Job: join the tyre to the drive shaft of an outdoor robot. Two per robot, 120 a year. Positions run outward from the tyre's mid-plane.

- Shaft: 18 mm, shoulder at +8, end at +35. Its 6 mm key stands 2.5 mm proud from +12 to +32, with 14 mm of straight flank. An M6 screw presses a 26 mm washer on from outside.
- Bearing housing: 56 mm across, reaching out to −4.5. Its outer bearing is centred at −18.
- Tyre: for a 176 mm seat, with a rebate for a lip 3 mm high from +33 to +36. A ring closes its inner side at −34, on eight M3 screws on a 169 mm circle.
- Hub cap: 122 mm across, on the outer face. Three hooks catch an edge at radius 52, position +28.

Each wheel carries 470 N and 40 N m at peak, in wet gravel.

The tyre's load should act close to the bearing, so the rim has to reach back over the bearing housing. I put the web at the outer face, from +28 to +36, and let a 7 mm thick barrel run back to −34. The load then hangs only 18 mm outside the bearing.

It is turned from 6061 bar, with the keyway broached. The 40 mm hub runs from +8 to +36, 1 mm past the shaft's end, so that the washer clamps the rim and not the shaft. At 40 N m the key presses with 40 / 0.009 = 4,440 N on 14 × 2.5 mm, or 127 MPa, about half the alloy's yield.

A 182 mm lip holds the tyre outside, and eight M3 threads take the inner ring. Six 24 mm holes at radius 40 have their outer edges at radius 52, where the cap's hooks catch behind the web. Anodising protects it from wet.

CAD program (FreeCAD, mm):

```python
"""Rim."""

import math

import FreeCAD as App
import Part
from FreeCAD import Vector

WHEEL_Y = 268
RIM_D = 176
RIM_FACE = 36
RIM_BORE, RIM_HUB_D, RIM_WEB, RIM_HOLE_D, RIM_HOLE_R = 162, 40, 8, 24, 40
RIM_BACK = -34
RIM_RING_SCREWS = 8
AXLE_END = 18
KEY_W = 6
KEY_OUT = 2.8
AXLE_SHOULDER = 86
TUB_Y = 190


def sin(degrees):
    return math.sin(math.radians(degrees))


def cos(degrees):
    return math.cos(math.radians(degrees))


def circle_of(d, count, start=0):
    return [(d / 2 * cos(start + k * 360 / count), d / 2 * sin(start + k * 360 / count)) for k in range(count)]


def turned(profile):
    """Revolves (diameter, z) points; a third number chamfers that corner."""
    corners, points = [Vector(p[0] / 2, 0, p[1]) for p in profile], []
    for k, (p, corner) in enumerate(zip(profile, corners)):
        near = (corners[k - 1], corners[(k + 1) % len(corners)])
        points += [corner + (q - corner).normalize() * p[2] for q in near] if len(p) > 2 else [corner]
    face = Part.Face(Part.makePolygon(points + points[:1]))
    return face.revolve(Vector(0, 0, 0), Vector(0, 0, 1), 360)


def holes(z, spots, d, depth):
    """Cylinders that stand on z, one at each spot."""
    return [Part.makeCylinder(d / 2, depth, Vector(x, y, z)) for x, y in spots]


def keyway(z0, z1):
    return Part.makeBox(AXLE_END / 2 + KEY_OUT, KEY_W, z1 - z0, Vector(0, -KEY_W / 2, z0))


RIM_HUB_Z = TUB_Y + AXLE_SHOULDER - WHEEL_Y
RIM_SCREWS = circle_of((RIM_D + RIM_BORE) / 2, RIM_RING_SCREWS)

web = RIM_FACE - RIM_WEB
rim = turned([(AXLE_END, RIM_HUB_Z, 0.5), (RIM_HUB_D, RIM_HUB_Z, 1), (RIM_HUB_D, web), (RIM_BORE, web), (RIM_BORE, RIM_BACK, 0.5), (RIM_D, RIM_BACK, 1), (RIM_D, RIM_FACE - 3), (RIM_D + 6, RIM_FACE - 3), (RIM_D + 6, RIM_FACE, 1), (AXLE_END, RIM_FACE, 0.5)])
rim = rim.cut(keyway(RIM_HUB_Z, RIM_FACE))
rim = rim.cut(holes(web, circle_of(2 * RIM_HOLE_R, 6), RIM_HOLE_D, RIM_WEB))
rim = rim.cut(holes(RIM_BACK, RIM_SCREWS, 3, 8))

result = rim
Part.show(result)
```
